This pinion passes torque from one wheel of a steering servo's gear train to the next while turning freely on a fixed 2 mm hardened pin. Heights count from the top of the brass wheel that drives it, whose hub is 1.1 mm thick and is pressed onto it. The 34-tooth steel wheel that it drives (module 0.3, 20°, shifted −0.3) lies from 1.6 to 3.1 mm, at 7.05 mm centres. Fixed thrust faces stand at −1.2 and +3.4 mm. At stall it carries 0.059 N·m, and it runs at up to 2,300 rpm in grease. The servo line uses 20,000 a year.

47 teeth fill the 7.05 mm centres at module 0.3, so 13 are left for the pinion. That is below the 17 at which a 20° hob begins to undercut, so the teeth are shifted outwards by 0.3. The root then leaves 0.65 mm of metal round the 2.03 mm bore.

The tooth force is 0.059 / 0.00195 = 30 N, and each tooth meets 2.6 times as often as the wheel's. Hence case-hardened 16MnCr5.

The teeth are hobbed over the whole length. The lowest 1.2 mm is then ground to the 3.9 mm pitch circle as a stub, which keys and centres the brass wheel. It stands 0.1 mm out of the hub, so steel takes the thrust. Overall length is 4.4 mm, which leaves 0.2 mm of end play.

The model, in FreeCAD:

```python
"""Second pinion."""

import math

import FreeCAD as App
import Part
from FreeCAD import Vector

FINE = 0.3
SHIFT = 0.3
PRESSURE_ANGLE = 20
PIN_D = 2
FAST_PLAY = 0.03
HAT_T = 1.1
STUB_PROUD = 0.1
STUB_CHAMFER = 0.3
EDGE_BREAK = 0.1

module = FINE
teeth = 13
width = 3.2
bore = PIN_D + FAST_PLAY
backlash = 0.02  # by which its teeth are thinned
pitch_r = module * teeth / 2
tip_r = pitch_r + module * (1 + SHIFT)
root_r = tip_r - 2.25 * module


def polar(radius, angle):
    return Vector(radius * math.cos(math.radians(angle)), radius * math.sin(math.radians(angle)), 0)


def teeth_plan():
    """Involute teeth; the first points along +x."""
    alpha = math.radians(PRESSURE_ANGLE)
    base_r = pitch_r * math.cos(alpha)
    thickness = module * (math.pi / 2 + 2 * SHIFT * math.tan(alpha)) - backlash

    def half_angle(r):
        roll = math.acos(min(base_r / r, 1))
        return math.degrees(thickness / (2 * pitch_r) + math.tan(alpha) - alpha - math.tan(roll) + roll)

    def spline(points):
        curve = Part.BSplineCurve()
        curve.interpolate(points)
        return curve.toShape()

    radii = [base_r + (tip_r - base_r) * k for k in (0, 0.15, 0.4, 0.7, 1)]
    step = 360 / teeth
    edges = []
    for k in range(teeth):
        rise = [polar(r, k * step - half_angle(r)) for r in radii]
        fall = [polar(r, k * step + half_angle(r)) for r in reversed(radii)]
        foot = polar(root_r, k * step - half_angle(base_r))
        heel = polar(root_r, k * step + half_angle(base_r))
        next_foot = polar(root_r, (k + 1) * step - half_angle(base_r))
        edges += [
            Part.LineSegment(foot, rise[0]).toShape(),
            spline(rise),
            Part.Arc(rise[-1], polar(tip_r, k * step), fall[0]).toShape(),
            spline(fall),
            Part.LineSegment(fall[-1], heel).toShape(),
            Part.Arc(heel, polar(root_r, (k + 0.5) * step), next_foot).toShape(),
        ]
    return Part.Face(Part.Wire(edges))


seat_l = HAT_T
stub_r, whole_r, end = pitch_r, 1.5 * tip_r, -seat_l - STUB_PROUD

blank = Part.makeCone(root_r - EDGE_BREAK / 2, stub_r, STUB_CHAMFER, Vector(0, 0, end)).multiFuse([
    Part.makeCylinder(stub_r, -end - STUB_CHAMFER, Vector(0, 0, end + STUB_CHAMFER)),
    Part.makeCylinder(whole_r, width),
]).removeSplitter()

part = teeth_plan().translated(Vector(0, 0, end)).extrude(Vector(0, 0, width - end))
part = part.common(blank)

# Bore, countersunk at the stub's end
part = part.cut(Part.makeCylinder(bore / 2, width - end + 2, Vector(0, 0, end - 1)))
part = part.cut(Part.makeCone(bore / 2 + EDGE_BREAK, bore / 2, EDGE_BREAK, Vector(0, 0, end)))

result = part.removeSplitter()
Part.show(result)
```
